Job: the plate that carries an electric motor at the tail of a pusher aircraft. 40 a year. Everything is centred on the motor's axis.

The motor has four M3 threads on a 19 mm circle, at 0, 90, 180 and 270 degrees, and a shaft end in the middle that must stay clear. The tail frame has four M3 threads at the same angles, on a 45 mm circle, round an opening of 39. A round cowl closes over the plate and leaves at least 55 clear.

Full throttle gives 24 N of thrust and up to 0.6 N m of torque, either way when the motor brakes. The motor gets hot. Its cooling air has to come through this plate, and so do three leads, 2.6 thick, side by side at 2.8 pitch.

The motor's four screws also clamp the flange of a 1.5 mm aluminium bracket to the plate, on the tail frame's side. The flange lies square to the lines midway between the screws. It reaches 10.5 from the axis along three of them, and 12.5 along the fourth, where it bends away from the plate.

Heat rules out the nylon of the tail frame: under a hot motor it would creep, and the screws would loosen. Phenolic laminate stays stiff when warm, insulates the leads and weighs less than aluminium.

The plate is a 3 mm disc of 54, which fits under the cowl and leaves 2.8 outside the frame's screw holes. Both sets of screws lie on the same four spokes, so thrust takes the shortest way out. Each spoke carries 6 N over 13 mm. At the motor's hole, where about 7 mm of width is left, that is roughly 7 MPa.

Between the spokes are four 11 mm holes, 380 mm² in all, for the air. On the frame's side the bracket covers about 34 of that, the rim of the frame's opening 20 and the leads 16, so about 310 mm² stays open. The three leads need 8.2 side by side, so one of these holes passes them too. The 9 mm bore clears the shaft.

The disc is drilled and milled from flat sheet in one set-up, with no tooling to pay for.

The model, in FreeCAD:

```python
"""Firewall."""

import math

import FreeCAD as App
import Part
from FreeCAD import Vector

M3_CLEAR = 3.4
FIREWALL_T = 3
FIREWALL_D = 54
FIREWALL_SCREWS = 22.5
FIREWALL_BORE = 9
FIREWALL_AIR = (15, 11)
MOTOR_CROSS = 19


def drill(diameter, x=0, y=0):
    return Part.makeCylinder(diameter / 2, FIREWALL_T + 2, Vector(x, y, -FIREWALL_T - 1))


def drill_circle(diameter, radius, start=0):
    angles = [math.radians(start + 90 * i) for i in range(4)]
    return [drill(diameter, radius * math.cos(a), radius * math.sin(a)) for a in angles]


firewall = Part.makeCylinder(FIREWALL_D / 2, FIREWALL_T, Vector(0, 0, -FIREWALL_T))
holes = [drill(FIREWALL_BORE)]
holes += drill_circle(FIREWALL_AIR[1], FIREWALL_AIR[0], 45)
for radius in (MOTOR_CROSS / 2, FIREWALL_SCREWS):
    holes += drill_circle(M3_CLEAR, radius)
firewall = firewall.cut(holes)

result = firewall
Part.show(result)
```
